This arm turns a meat grinder's auger by hand and must come off for washing.

Datum is the shoulder on the auger's shaft, where the 18 mm round becomes a 15 mm square with a 0.75 mm root radius. The square is 19 mm long, and a screw with a 23 mm flange pulls the arm against the shoulder, so the hub must stand past the square's end.

The grip's pin is parallel to the shaft, 215 mm away. Its 11.2 mm knurled shank goes 11 mm into the arm from an outer face 18.5 mm beyond the datum; then a 6.5 mm tail passes through and is riveted over 17 mm from that face.

The grinder comes within 18 mm of the datum on the inner side. A hand may push 200 N, 56 mm outboard of the outer face. It will be dropped. Wet; 20,000 a year.

Being dropped rules out a brittle material for such a long arm, so it's ductile iron, sand cast flat, then faced, drilled, broached and tinned.

Near the hub, 200 N bends the arm with about 39 N m; a section 12 mm thick and about 13 mm wide sees some 120 MPa. The width tapers outward as the moment falls. The arm follows a shallow S, its middle line swinging about 15 mm to either side.

The hub is 32 mm across and 20 mm long, 1 mm longer than the square, so the screw bears on the hub and not on the shaft. Its socket is 15.2 mm square, with a 0.7 mm chamfer to clear the shaft's root radius.

The eye is 26 mm across and 17 mm long. An 11.11 mm hole, 11 mm deep, grips the knurled shank against bending, and the 6 mm floor below it, drilled 6.7 mm, gives the rivet something to pull on.

The part in FreeCAD (millimetres):

```python
"""Crank."""

import math

import FreeCAD as App
import Part
from FreeCAD import Vector

DRAFT = 1.5
DRIVE_SQUARE = 15
CRANK_R = 215
CRANK_HUB_D, CRANK_HUB_L, CRANK_EYE_D, CRANK_EYE_L, CRANK_T = 32, 20, 26, 17, 12
CRANK_BENDS, CRANK_BEND_R, CRANK_W = ((63, -20), (160, 20)), 75, (15, 13, 11.5, 11)
SOCKET_PLAY, SOCKET_R, SOCKET_CHAMFER, CRANK_STOCK = 0.2, 1.5, 0.7, 1.5
SPIGOT_L, SPIGOT_HOLE = 11, 25.4 * 7 / 16  # the pin's knurled shank is pressed to the floor of the eye and takes the hand's bending
RIVET_HOLE = 6.7
EYE_Z = (CRANK_HUB_L + CRANK_EYE_L) / 2


def neck_centre(x, d, point, along, way):
    """Centre of the fillet between the boss at x and the side through point."""
    out = Vector(along.y, -along.x, 0)
    boss = Vector(x, 0, 0)
    reach = (point - boss).dot(out) + d / 2 + 4
    return boss + out * reach + along * (way * math.sqrt((d + 3) ** 2 - reach**2))


def arm_circles():
    """Centres and radii of the arm's arcs, counterclockwise; hollow arcs have negative radii."""
    line = [(0, 0), *CRANK_BENDS, (CRANK_R, 0)]
    hub, eye = (0, CRANK_HUB_D), (CRANK_R, CRANK_EYE_D)
    sides = [[Vector(x, y + side * w / 2, 0) for (x, y), w in zip(line, CRANK_W)] for side in (-1, 1)]
    circles = []
    for points, (x0, d0), (x1, d1) in ((sides[0], hub, eye), (sides[1][::-1], eye, hub)):
        ways = [(b - a).normalize() for a, b in zip(points, points[1:])]
        circles.append((Vector(x0, 0, 0), d0 / 2 - 1))
        circles.append((neck_centre(x0, d0, points[0], ways[0], 1), -(d0 / 2 + 4)))
        for point, a, b in zip(points[1:-1], ways, ways[1:]):
            r = math.copysign(CRANK_BEND_R, a.cross(b).z)
            left = Vector(-a.y - b.y, a.x + b.x, 0)
            circles.append((point + left * (r / (1 + a.dot(b))), r))
        circles.append((neck_centre(x1, d1, points[-1], ways[-1], -1), -(d1 / 2 + 4)))
    return circles


def arm_outline(inset, z):
    """The arm's outline at height z, moved inwards by inset."""
    arcs = [(Vector(c.x, c.y, z), r - inset) for c, r in arm_circles()]
    following = arcs[1:] + arcs[:1]

    # outward normals where each arc passes to the next
    normals = []
    for (a, ra), (b, rb) in zip(arcs, following):
        along = b - a
        sine = (ra - rb) / along.Length
        along.normalize()
        across = Vector(along.y, -along.x, 0)
        normals.append(along * sine + across * math.sqrt(max(0, round(1 - sine**2, 12))))

    edges = []
    for i, ((c, r), (next_c, next_r)) in enumerate(zip(arcs, following)):
        first, last = normals[i - 1], normals[i]
        start = math.atan2(first.y, first.x)
        turn = (math.atan2(last.y, last.x) - start) % (2 * math.pi)
        if r < 0:
            turn -= 2 * math.pi
        halfway = Vector(math.cos(start + turn / 2), math.sin(start + turn / 2), 0)
        end, next_start = c + last * r, next_c + last * next_r
        edges.append(Part.Arc(c + first * r, c + halfway * r, end).toShape())
        if (next_start - end).Length > 1e-6:
            edges.append(Part.LineSegment(end, next_start).toShape())
    return Part.Wire(edges)


def crank_casting():
    """The S-shaped arm and its two bosses, drafted from their middle plane."""
    bosses = ((0, CRANK_HUB_D, CRANK_HUB_L), (CRANK_R, CRANK_EYE_D, CRANK_EYE_L))
    middle = CRANK_HUB_L / 2

    inset = CRANK_T / 2 * math.tan(math.radians(2 * DRAFT))
    arm = Part.makeLoft([arm_outline(0, middle), arm_outline(inset, middle + CRANK_T / 2)], True, True)
    top = max(arm.Faces, key=lambda f: f.CenterOfMass.z)
    arm = arm.makeFillet(2, top.Edges)
    casting = arm.fuse(arm.mirror(Vector(0, 0, middle), Vector(0, 0, 1)))

    for x, d, length in bosses:
        half = length / 2 + CRANK_STOCK
        lower = Part.makeCone(d / 2 - 0.4, d / 2, half, Vector(x, 0, middle - half))
        upper = Part.makeCone(d / 2, d / 2 - 0.4, half, Vector(x, 0, middle))
        boss = lower.fuse(upper)
        rims = [
            e
            for e in boss.Edges
            if isinstance(e.Curve, Part.Circle) and abs(e.Curve.Center.z - middle) > 1
        ]
        casting = casting.fuse(boss.makeFillet(4, rims))
    return casting


crank = crank_casting()
for x, length in ((0, CRANK_HUB_L), (CRANK_R, CRANK_EYE_L)):
    top, bottom = (CRANK_HUB_L + length) / 2, (CRANK_HUB_L - length) / 2
    crank = crank.cut(Part.makeCylinder(CRANK_HUB_D, 2 * CRANK_STOCK, Vector(x, 0, top)))
    crank = crank.cut(Part.makeCylinder(CRANK_HUB_D, 2 * CRANK_STOCK, Vector(x, 0, bottom - 2 * CRANK_STOCK)))

width = DRIVE_SQUARE + SOCKET_PLAY
socket = Part.makeBox(width, width, CRANK_HUB_L, Vector(-width / 2, -width / 2, 0))
socket = socket.makeFillet(SOCKET_R, [e for e in socket.Edges if e.BoundBox.ZLength > CRANK_HUB_L / 2])
rivet_hole = Part.makeCylinder(RIVET_HOLE / 2, CRANK_HUB_L, Vector(CRANK_R, 0, 0))
crank = crank.cut(socket).cut(rivet_hole)
underside = min(crank.Faces, key=lambda f: f.CenterOfMass.z)
mouth = min(underside.Wires, key=lambda w: w.Length)
crank = crank.makeChamfer(SOCKET_CHAMFER, mouth.Edges)
crank = crank.cut(Part.makeCylinder(SPIGOT_HOLE / 2, SPIGOT_L, Vector(CRANK_R, 0, EYE_Z - SPIGOT_L)))

result = crank.removeSplitter()
Part.show(result)
```
